Housing of a robot's three-jaw air gripper, 500 a year, as light as possible. z runs from the mounting face.
- Flange: 65 mm disc, z 0 to 4.
- Adapter: M5 bolts at 90, 210 and 330° and 4 mm dowels at 0 and 180°, all on a 56 mm circle.
- Piston: 46 mm bore, top reaching z 19.2, hub stopping at 17.5; 10 mm stem. 8 bar.
- Wedge: three arms, radius 16, z 25.5 to 40.2.
- Jaws at 30, 150, 270°: neck 10.94 wide, foot 16.5 × 6.94 on z 28; 30 Nm each.
- Cover: 26.5 mm, 1.52 thick, top level with the body at z 42.
- M8 switches below each jaw, radius 31, in holders 27 wide and 11.5 high, top at z 23.
- Two 4 mm switches, radius 28, 227 and 239°.
- Air: M5 fittings (10 mm hexagon), or through the flange at radius 26.4, 74 and 106°.
- Pressing star: 6.7 × 18 mm bores, 35 mm circle.

The bore and bolt circle are given, and they leave only 28 − 2.75 − 23 = 2.25 mm between cylinder and bolt holes. That and the mass call for 7075-T6. It is turned from bar, milled from all sides and hard-anodised, so that piston and jaws run directly in it.

The jaws run in T-slots 11 mm wide with a 17 × 7 mm undercut. The lips above the feet are 7 mm thick, thinning to 5.5 mm under the cover's recess. The slots are open at the arm ends, so a T-cutter can enter.

A boss in the cylinder roof stops the piston and lengthens the stem's bore to 7.5 mm, with room for an O-ring groove. Upright 3 mm drillings join each side port to the flange's passage and to one end of the cylinder. Spot faces of 12 mm clear the fittings.

Between the arms the metal is scalloped down to z 29, which saves mass and frees the bolt heads. Pockets under the arms take the switch holders.

The model, in CadQuery:

```python
"""Body."""

from math import cos, radians, sin, sqrt, tan

import cadquery as cq

JAW_ANGLES = (270, 150, 30)  # jaws 1, 2 and 3
FLAT_ANGLES = (90, 330, 210)  # each flat lies opposite a jaw
PITCH = {2: 0.4, 2.5: 0.45, 3: 0.5, 4: 0.7, 5: 0.8}
RUN_OUT = 1.75  # pitches of drilled hole under a blind thread
DRILL_POINT = 140
EDGE = 0.3
FINE_EDGE = 0.2
FLANGE_T = 4
SHOULDER_Z = 23
BOLT_SEAT_Z = 26
SLOT_Z = 28
LEDGE_Z = 29
TOP_Z = 42
BODY_D = 76
BARREL_D = 65
FLAT_R = 33
FLANK_R = 22.9  # centre to the deepest point of a scallop
FLANK_ANGLE = 20
FLANK_BEND = 18
FLANK_FILLET = 1.5
FLANK_ROUND = 1
BOLT_CIRCLE = 56  # three M5 bolts, ISO 273 medium holes
BOLT_HOLE = 5.5
BOLT_SEAT_W = 10
STAR_R, STAR_D = 17.5, 6.7  # bores for the optional pressing star
STAR_DEPTH = 18
STAR_SCREW = 2
STAR_SCREW_Z = 33.5
END_HOLE, END_HOLE_Y, END_HOLE_Z, END_HOLE_DEPTH = 2.5, 9.8, 25.7, 6  # for the optional dirt cover
NOTCH_ANGLE = 231
NOTCH_R, NOTCH_W, NOTCH_SHIFT = 29.2, 9.6, 1.1
NOTCH_TOP, NOTCH_CORNER = 32.5, 2.1
C_GROOVE_D, C_GROOVE_R, C_GROOVE_PITCH = 4.2, 27.8, 5.8
C_GROOVE_TOP = 31
BORE = 46  # fine-bored, and polished to Ra 0.4 after the hard coat
ROOF_Z = 19.5
BOSS_D, BOSS_H = 17, 2  # the open stop
GALLERY_D = BORE + 0.8  # run-out of the bore
SEAL_LEAD, SEAL_LEAD_L = 0.3, 0.8  # lead-in for the O-rings
STEM_BORE = 10
STEM_GROOVE_D = 12.4
STEM_GROOVE_W = 2
STEM_SEAL_Z = 21
BOSS_Z = ROOF_Z - BOSS_H
PORT_ANGLES, PORT_Z = (106, 74), 10.8  # open, close
PORT, PORT_DEPTH = 5, 6.2  # M5 ports for fittings with 4 mm studs
PORT_FACE_R, PORT_FACE_D = 31.9, 12  # clears a fitting's 10 mm hexagon
RISER_D, RISER_R = 3, 26.4  # joins a direct port, its side port and its chamber
INLET_D, INLET_REACH, INLET_SILL = 12, 26.6, 0.9  # crescents from the risers into the bore
GRUB = 3
PURGE_ANGLE, PURGE_Y, PURGE_Z, PURGE_THREAD, PURGE_DEPTH = FLAT_ANGLES[1], -8.5, 25.8, 4.6, 19.5
PURGE_MOUTH, PURGE_MOUTH_D, PURGE_MOUTH_H = (3.6, -11.5), 10, 2
INLET_Z = (FLANGE_T + INLET_SILL, BOSS_Z)
RISER_TOP = (PORT_Z, ROOF_Z)
MOUTH_Z = INLET_Z[0] + BOSS_H  # the bore is wider up to here, so that the O-ring passes the inlet unsqueezed
SLOT_W = 11
UNDERCUT_W, UNDERCUT_H, UNDERCUT_END = 17, 7, 11.5
ROOM_D, ROOM_W, ROOM_R, ROOM_CORNER, ROOM_Z = 13.2, 10.4, 17.2, 4.2, 25
JAW_CLOSED = 34.5  # centre to the outer end
FOOT_TAPER = (23, 27.5)
COVER_RECESS_D = 27
COVER_RECESS = 1.5
COVER_SCREW = 3
COVER_SCREW_R = 9.5
COVER_THREAD = 6
COVER_Z = TOP_Z - COVER_RECESS
FLANGE_SCREW_ANGLES = (14, 60, 120, 166, 194, 254, 297, 346)  # the sixth stands aside for the C-grooves
FLANGE_SCREW = 3
FLANGE_THREAD = 5.5
DOWEL_ANGLES, DOWEL_D, DOWEL_L, DOWEL_Z = (135, 315), 3, 6, 2
LOCATOR_ANGLES, LOCATOR_D, LOCATOR_TOP = (0, 180), 4, 11.5  # 4 H7 in the body for the adapter's ISO 8734 dowels
REAM_ROOM = 0.7  # drilled hole under a reamed one
HOLDER_BACK_R, HOLDER_H = 28.5, 11.5
HUMP_ROOM_R, HUMP_ROOM_W, HUMP_ROOM_CORNER = 25.8, 15.6, 2.1  # pocket for the swell in the middle of a switch holder's back
SENSOR_R = 31
SENSOR_WAY = 8.3
SENSOR_WINDOW, SENSOR_STOP = 7.5, 0.5  # a lip under the slot's floor stops the switch's sleeve, clear of its face
HOLDER_PLAY = 0.1
HOLDER_SCREW = 2
HOLDER_SCREW_Y = -10
HOLDER_SCREW_PITCH = 5.4
HOLDER_THREAD = 4.9
HOLDER_Z = SHOULDER_Z - HOLDER_H / 2
HOLDER_SCREWS = [(HOLDER_SCREW_Y, side * HOLDER_SCREW_PITCH / 2) for side in (-1, 1)]
OUTWARD = (False, True, False)


def turned(x, y, angle):
    a = radians(angle)
    return x * cos(a) - y * sin(a), x * sin(a) + y * cos(a)


def ring(radius, angles):
    return [turned(radius, 0, angle) for angle in angles]


def around(angles):
    return [cq.Location((0, 0, 0), (0, 0, 1), angle) for angle in angles]


def facing(angle, radius):
    """An upright plane that looks outward; its y is the height."""
    return cq.Plane(origin=(*turned(radius, 0, angle), 0), xDir=(*turned(0, 1, angle), 0), normal=(*turned(1, 0, angle), 0))


def from_above(points, z):
    return [cq.Location((x, y, z)) for x, y in points]


def from_below(points, z):
    return [cq.Location((x, y, z), (1, 0, 0), 180) for x, y in points]


def from_outside(angles, radius, points):
    return [facing(angle, radius).location * cq.Location((*point, 0)) for angle in angles for point in points]


def placed(tool, places):
    return cq.Workplane().newObject([tool.val().moved(place) for place in places])


def point_length(d):
    return d / 2 / tan(radians(DRILL_POINT / 2))


def bored(d, depth):
    return cq.Workplane().circle(d / 2).extrude(-depth)


def drilled(d, depth):
    profile = [(0, 0), (d / 2, 0), (d / 2, -depth), (0, -depth - point_length(d))]
    return cq.Workplane("XZ").polyline(profile).close().revolve()


def lead_in(d, size):
    profile = [(0, 0), (d / 2 + size, 0), (d / 2 - size, -2 * size), (0, -2 * size)]
    return cq.Workplane("XZ").polyline(profile).close().revolve()


def tapped(size, depth, drill_depth=None, core=drilled):
    return core(size - PITCH[size], drill_depth or depth + RUN_OUT * PITCH[size]).union(bored(size, depth))


BOLTS = ring(BOLT_CIRCLE / 2, FLAT_ANGLES)
STARS = ring(STAR_R, FLAT_ANGLES)
SENSORS = ring(SENSOR_R, JAW_ANGLES)
COVER_SCREWS = ring(COVER_SCREW_R, FLAT_ANGLES)
FLANGE_SCREWS = ring(BOLT_CIRCLE / 2, FLANGE_SCREW_ANGLES)
DOWELS = ring(BOLT_CIRCLE / 2, DOWEL_ANGLES)
LOCATORS = ring(BOLT_CIRCLE / 2, LOCATOR_ANGLES)
C_GROOVES = [turned(C_GROOVE_R, NOTCH_SHIFT + side * C_GROOVE_PITCH / 2, NOTCH_ANGLE) for side in (-1, 1)]
RISERS = ring(RISER_R, PORT_ANGLES)
INLETS = ring(INLET_REACH - INLET_D / 2, PORT_ANGLES)
FLANK_APEX = FLANK_R - FLANK_BEND * (1 / cos(radians(FLANK_ANGLE)) - 1)
FLANK_END = (FLANK_APEX + BARREL_D / 2 * tan(radians(FLANK_ANGLE)), BARREL_D / 2)
LIP_END = JAW_CLOSED - FOOT_TAPER[1]  # the slots' lips are chamfered as far as the feet go
SLOT_MOUTH_R = sqrt(BODY_D**2 - SLOT_W**2) / 2

outer, barrel, bore, stem = BODY_D / 2, BARREL_D / 2, BORE / 2, STEM_BORE / 2
body = cq.Workplane(origin=(0, 0, FLANGE_T)).circle(outer + 2).extrude(TOP_Z - FLANGE_T)

# Scalloped flanks between the arms
scallop = (
    cq.Sketch()
    .polygon([(FLANK_APEX, 0), (FLANK_END[0], -FLANK_END[1]), (BODY_D, 0), FLANK_END, (FLANK_APEX, 0)])
    .vertices("<X")
    .fillet(FLANK_BEND)
    .reset()
)
flank = cq.Workplane(origin=(0, 0, LEDGE_Z)).placeSketch(scallop).extrude(TOP_Z)
body = body.cut(placed(flank, around(FLAT_ANGLES)))
for z, radius in ((LEDGE_Z, FLANK_FILLET), (TOP_Z, FLANK_ROUND)):
    level = body.edges().filter(lambda edge: abs(edge.Center().z - z) < 0.01)
    body = level.filter(lambda edge: (edge.positionAt(0.5) - cq.Vector(0, 0, z)).Length < outer).fillet(radius)

# Turned shape, with the cylinder, the stop boss and the stem's bore
groove_bottom, groove_top = STEM_SEAL_Z - STEM_GROOVE_W / 2, STEM_SEAL_Z + STEM_GROOVE_W / 2
profile = [
    (bore + SEAL_LEAD, FLANGE_T), (barrel - FINE_EDGE, FLANGE_T), (barrel, FLANGE_T + FINE_EDGE), (barrel, SHOULDER_Z),
    (outer - EDGE, SHOULDER_Z), (outer, SHOULDER_Z + EDGE), (outer, TOP_Z - EDGE), (outer - EDGE - 1, TOP_Z + 1),
    (stem, TOP_Z + 1), (stem, groove_top), (STEM_GROOVE_D / 2, groove_top), (STEM_GROOVE_D / 2, groove_bottom), (stem, groove_bottom),
    (stem, BOSS_Z + EDGE), (stem + EDGE, BOSS_Z), (BOSS_D / 2, BOSS_Z), (BOSS_D / 2, ROOF_Z),
    (GALLERY_D / 2, ROOF_Z), (GALLERY_D / 2, BOSS_Z), (bore, BOSS_Z), (bore, MOUTH_Z + SEAL_LEAD_L), (bore + SEAL_LEAD, MOUTH_Z),
]
body = body.intersect(cq.Workplane("XZ").polyline(profile).close().revolve())

# Flats, bolt seats and mounting holes
flat = cq.Workplane(origin=(FLAT_R, 0, 0)).box(outer, BODY_D, TOP_Z, centered=OUTWARD)
bolt_seat = (
    cq.Workplane(origin=(outer, 0, BOLT_SEAT_Z))
    .slot2D(2 * (outer - BOLT_CIRCLE / 2) + BOLT_SEAT_W, BOLT_SEAT_W)
    .extrude(TOP_Z)
)
body = (
    body.cut(placed(flat, around(FLAT_ANGLES)))
    .cut(placed(bolt_seat, around(FLAT_ANGLES)))
    .cut(placed(bored(BOLT_HOLE, BOLT_SEAT_Z), from_above(BOLTS, BOLT_SEAT_Z)))
)

# Chamfers along the ledges and beside the bolt seats
ledge_edge = cq.Workplane("XZ").center(FLAT_R, LEDGE_Z).polygon(4, 2 * EDGE).extrude(outer, both=True)
seat_edges = (
    cq.Workplane("YZ", origin=(BOLT_CIRCLE / 2, 0, 0))
    .pushPoints([(side * BOLT_SEAT_W / 2, LEDGE_Z) for side in (-1, 1)])
    .polygon(4, 2 * EDGE)
    .extrude(BOLT_SEAT_W)
)
body = body.cut(placed(ledge_edge, around(FLAT_ANGLES))).cut(placed(seat_edges, around(FLAT_ANGLES)))

# T-slots
slot = cq.Workplane(origin=(0, 0, SLOT_Z)).box(BODY_D, SLOT_W, TOP_Z, centered=OUTWARD)
undercut = (
    cq.Workplane(origin=(outer, 0, SLOT_Z))
    .slot2D(2 * (outer - UNDERCUT_END) + UNDERCUT_W, UNDERCUT_W)
    .extrude(UNDERCUT_H)
)
lip_edges = (
    cq.Workplane("YZ", origin=(LIP_END, 0, 0))
    .pushPoints([(side * SLOT_W / 2, SLOT_Z + UNDERCUT_H) for side in (-1, 1)])
    .polygon(4, 2 * EDGE)
    .extrude(outer)
)
mouth_edges = (
    cq.Workplane(origin=(0, 0, SLOT_Z + UNDERCUT_H))
    .pushPoints([(SLOT_MOUTH_R, side * SLOT_W / 2) for side in (-1, 1)])
    .polygon(4, 2 * EDGE)
    .extrude(TOP_Z)
)
for tool in (slot, undercut, lip_edges, mouth_edges):
    body = body.cut(placed(tool, around(JAW_ANGLES)))

# Wedge room, cover recess and pressing-star bores
room = (
    cq.Workplane(origin=(0, 0, ROOM_Z))
    .box(ROOM_R, ROOM_W, TOP_Z, centered=OUTWARD)
    .edges("|Z")
    .fillet(ROOM_CORNER)
)
cover_hole = tapped(COVER_SCREW, COVER_THREAD).union(lead_in(COVER_SCREW, EDGE))
star_hole = drilled(STAR_D, STAR_DEPTH).union(lead_in(STAR_D, FINE_EDGE))
body = (
    body.cut(cq.Workplane(origin=(0, 0, ROOM_Z)).circle(ROOM_D / 2).extrude(TOP_Z))
    .cut(placed(room, around(JAW_ANGLES)))
    .cut(placed(lead_in(STEM_BORE, EDGE), from_above([(0, 0)], ROOM_Z)))
    .cut(placed(bored(COVER_RECESS_D, COVER_RECESS), from_above([(0, 0)], TOP_Z)))
    .cut(placed(cover_hole, from_above(COVER_SCREWS, COVER_Z)))
    .cut(placed(star_hole, from_above(STARS, TOP_Z)))
    .cut(placed(bored(STAR_SCREW, FLANK_R + 1 - STAR_R), from_outside(FLAT_ANGLES, FLANK_R + 1, [(0, STAR_SCREW_Z)])))
)

# Holder seats, switch ways and the holes in the arm ends
holder_room_h = HOLDER_H + HOLDER_PLAY
holder_seat = (
    cq.Workplane(origin=(HOLDER_BACK_R, 0, SHOULDER_Z - holder_room_h))
    .box(outer, BORE, holder_room_h, centered=OUTWARD)
)
hump_room = (
    cq.Workplane(origin=(HUMP_ROOM_R, 0, SHOULDER_Z - holder_room_h))
    .box(HOLDER_BACK_R - HUMP_ROOM_R, HUMP_ROOM_W, holder_room_h, centered=OUTWARD)
    .edges("|X")
    .fillet(HUMP_ROOM_CORNER)
)
switch_way = bored(SENSOR_WAY, SLOT_Z - SENSOR_STOP).union(bored(SENSOR_WINDOW, SLOT_Z))
holder_screws = from_outside(JAW_ANGLES, HOLDER_BACK_R, [(y, HOLDER_Z + z) for y, z in HOLDER_SCREWS])
end_holes = from_outside(JAW_ANGLES, outer, [(-END_HOLE_Y, END_HOLE_Z), (END_HOLE_Y, END_HOLE_Z)])
body = (
    body.cut(placed(holder_seat, around(JAW_ANGLES)))
    .cut(placed(hump_room, around(JAW_ANGLES)))
    .cut(placed(switch_way, from_below(SENSORS, 0)))
    .cut(placed(tapped(HOLDER_SCREW, HOLDER_THREAD), holder_screws))
    .cut(placed(tapped(END_HOLE, END_HOLE_DEPTH), end_holes))
)

# Notch and C-grooves
notch = (
    cq.Workplane(origin=(NOTCH_R, NOTCH_SHIFT, 0))
    .box(outer, NOTCH_W, 2 * NOTCH_TOP, centered=(False, True, True))
    .edges("|X")
    .fillet(NOTCH_CORNER)
)
body = (
    body.cut(placed(notch, around([NOTCH_ANGLE])))
    .cut(placed(drilled(C_GROOVE_D, C_GROOVE_TOP - FLANGE_T), from_below(C_GROOVES, FLANGE_T)))
)

# Underside
body = body.cut(placed(tapped(FLANGE_SCREW, FLANGE_THREAD), from_below(FLANGE_SCREWS, FLANGE_T)))
for points, d, top in ((DOWELS, DOWEL_D, DOWEL_Z + DOWEL_L), (LOCATORS, LOCATOR_D, LOCATOR_TOP)):
    reamed = (
        drilled(d - FINE_EDGE, top - FLANGE_T + REAM_ROOM)
        .union(bored(d, top - FLANGE_T))
        .union(lead_in(d, EDGE))
    )
    body = body.cut(placed(reamed, from_below(points, FLANGE_T)))

# Air passages
ports = from_outside(PORT_ANGLES, PORT_FACE_R, [(0, PORT_Z)])
body = (
    body.cut(placed(cq.Workplane().circle(PORT_FACE_D / 2).extrude(barrel), ports))
    .cut(placed(tapped(PORT, PORT_DEPTH, core=bored), ports))
)
for riser, top, inlet, z in zip(RISERS, RISER_TOP, INLETS, INLET_Z):
    body = (
        body.cut(placed(drilled(RISER_D, top - FLANGE_T), from_below([riser], FLANGE_T)))
        .cut(placed(bored(INLET_D, BOSS_H), from_below([inlet], z)))
    )
purge = from_outside([PURGE_ANGLE], FLAT_R, [(PURGE_Y, PURGE_Z)])
body = (
    body.cut(placed(tapped(GRUB, PURGE_THREAD, PURGE_DEPTH), purge))
    .cut(placed(bored(PURGE_MOUTH_D, PURGE_MOUTH_H), from_below([PURGE_MOUTH], ROOM_Z)))
)

result = body
```
